Inside a probe's handle, two fine splices join the sensing wires to a 4 mm lead, and they must carry no load. This part takes the lead's 30 N pull, with its push and twist, into a steel bush. The bush has a socket 5.1 mm across and 8 mm deep, and its floor is the datum, with a 4.2 mm bore through it. A 3.5 mm ceramic insulator comes through and ends at 10 mm; it must not slide back more than 1 mm. The sleeved splices lie side by side, 2.8 mm across, from 10 to 20 mm, and the lead's polyurethane jacket begins at 29 mm. The part has to slide over the finished splices from the lead's side and end before 46 mm, so that the handle can be kept clear while it is fixed. 2,000 a year are needed.

A plain tube does all of this. It is C260 brass, 5 mm outside with a 0.4 mm wall, sawn to 38 mm and tumbled. Its 4.2 mm bore slides over splices and jacket, and brass crimps without cracking.

The front 8 mm is bonded in the bush, where 30 N gives 0.24 MPa. Two ring crimps are made once it is in place:

- At 11 mm the bore closes to 3.1 mm. That stops the 3.5 mm insulator after 0.5 mm of play and still clears the 2.8 mm pair of sleeves.
- At 33.5 mm a crimp 6 mm wide closes the bore to 3.6 mm and squeezes the jacket by 0.2 mm all round. Its hold at 30 N is to be tested.

The tube has no shoulder, so the pull rests on the bond and the crimp alone.

CAD program (CadQuery, mm):

```python
"""Cable anchor."""

import math

import cadquery as cq

ANCHOR_D = 5
ANCHOR_BORE = 4.2
ANCHOR_L = 38
CRIMPS, CRIMP_ANGLE = [(11, 2, 0.55), (33.5, 6, 0.3)], 35  # place, width, depth: one stops the insulators, one grips the jacket


def crimped_line(d):
    r = d / 2
    points = [(0, r)]
    for x, width, depth in CRIMPS:
        slope = depth / math.tan(math.radians(CRIMP_ANGLE))
        points += [
            (x - width / 2, r),
            (x - width / 2 + slope, r - depth),
            (x + width / 2 - slope, r - depth),
            (x + width / 2, r),
        ]
    return points + [(ANCHOR_L, r)]


anchor = (
    cq.Workplane("XY")
    .polyline(crimped_line(ANCHOR_D) + crimped_line(ANCHOR_BORE)[::-1])
    .close()
    .revolve(360, (0, 0, 0), (1, 0, 0))
)

result = anchor
```
